Rain must not get between the two flanges of an outdoor socket adapter. Both are 50 mm square with 4 mm corners, and have a tab 24 mm wide that reaches 36.6 mm above the centre on one and 37.6 on the other.

Four round stops, 5.4 mm across, stand on a 38 mm square and hold the flanges 0.8 mm apart. A screw runs through each. A round cup, 43.2 mm across, passes through the middle. The flanges are moulded plastic, so they are neither quite flat nor very stiff, and the seal mustn't bow them between the screws. It should also stay out of sight at the edges.

Temperatures run from -25 to +40 °C. The joint may be opened for repair and closed again. Quantity: 100,000 a year.

Soft flanges with only four screws call for a seal that needs little pressure, so I choose closed-cell EPDM foam. It stays elastic in the cold, and water can't pass through its cells.

The sheet is 1.2 mm thick. The stops close it to 0.8 mm, a squeeze of 33 percent, which takes up uneven plastic without a large force.

The outline follows the flanges, 0.1 mm inside them, and ends level with the shorter tab. The middle hole is 43.4 mm, so the cup passes with 0.1 mm all round and centres the sheet. The four holes are 5.6 mm; foam trapped on top of a stop would hold the flanges apart.

The narrowest web, between the middle hole and a stop, is 26.9 - 2.8 - 21.7 = 2.4 mm. That is the place to watch when handling it. One thickness and plain edges suit a steel-rule die, which is cheap and cuts the whole shape in one stroke.

The part in build123d (millimetres):

```python
"""Gasket."""

from build123d import *

UPWARD = (Align.CENTER, Align.MIN)
FLANGE = 50
FLANGE_R = 4
SCREW_SQUARE = 38
GASKET_INSET = 0.1
GASKET_T, GASKET_HOLE, GASKET_STOP = 1.2, 43.4, 5.4
BLOCK_W = 24
TAB_TOP = 36.6


def flange_outline(top, inset=0):
    """The square flange with its tab, which points to +y."""
    with BuildSketch() as outline:
        RectangleRounded(FLANGE - 2 * inset, FLANGE - 2 * inset, FLANGE_R - inset)
        RectangleRounded(BLOCK_W - 2 * inset, top, 1.2, align=UPWARD)
    return outline.sketch


def screw_places():
    return GridLocations(SCREW_SQUARE, SCREW_SQUARE, 2, 2)


with BuildPart() as gasket:
    with BuildSketch():
        add(flange_outline(TAB_TOP, GASKET_INSET))
        Circle(GASKET_HOLE / 2, mode=Mode.SUBTRACT)
        with screw_places():
            Circle(GASKET_STOP / 2 + 0.1, mode=Mode.SUBTRACT)
    extrude(amount=GASKET_T)

result = gasket.part
```
